The lower bar of a gripper's fork hangs from the fork's head plate on two uprights. When the robot swings sideways, that frame wants to lean over. Two of these parts, one on each side, keep it square.

- Head plate and bar have their rear faces in one plane, each with an M6 thread. From the thread in the head, the one in the bar lies 172 mm toward the middle and 218 mm down.
- An upright's side stands 38 mm outward from the upper thread.
- Load along the line between the threads: 1.1 kN, push and pull in turn.
- The part rides on a robot's tool, so it should be light.
- Needed: 240 a year.

Push decides this one, since a thin strip buckles long before it tears. The threads are 278 mm apart. A strip 24 mm wide and 5 mm thick in aluminium buckles at π² × 70,000 × 250 / 278² = 2.2 kN, twice the load. At 3 mm it would give way at 0.5 kN.

In pull, 17.4 x 5 mm is left beside a 6.6 mm hole: 13 MPa.

So it is a flat strap with a hole at each end and full round ends, which stay 26 mm clear of the upright. It is cut by laser from 6061-T6 sheet, its edges are broken, and it is anodised. Being flat and symmetrical, the same piece serves left and right when turned over.

CAD program (CadQuery, mm):

```python
"""Fork brace. The origin lies in the gripper's middle, 222 mm inward from the upper thread and 222 mm above it; y is up."""

import math
import cadquery as cq

CLEAR = {3: 3.4, 4: 4.5, 5: 5.5, 6: 6.6, 8: 9, 10: 11, 12: 13.5, 16: 17.5, 24: 26}
LOW_BAR_Z = -440
BRACE_T, BRACE_ENDS = 5, ((222, -222), (50, LOW_BAR_Z))


def strap(a, b, width, thickness):
    dx, dy = b[0] - a[0], b[1] - a[1]
    return (
        cq.Workplane("XY")
        .pushPoints([((a[0] + b[0]) / 2, (a[1] + b[1]) / 2)])
        .slot2D(math.hypot(dx, dy) + width, width, math.degrees(math.atan2(dy, dx)))
        .extrude(thickness)
    )


result = (
    strap(*BRACE_ENDS, 24, BRACE_T)
    .faces(">Z")
    .workplane(origin=(0, 0, 0))
    .pushPoints(BRACE_ENDS)
    .hole(CLEAR[6])
)
```
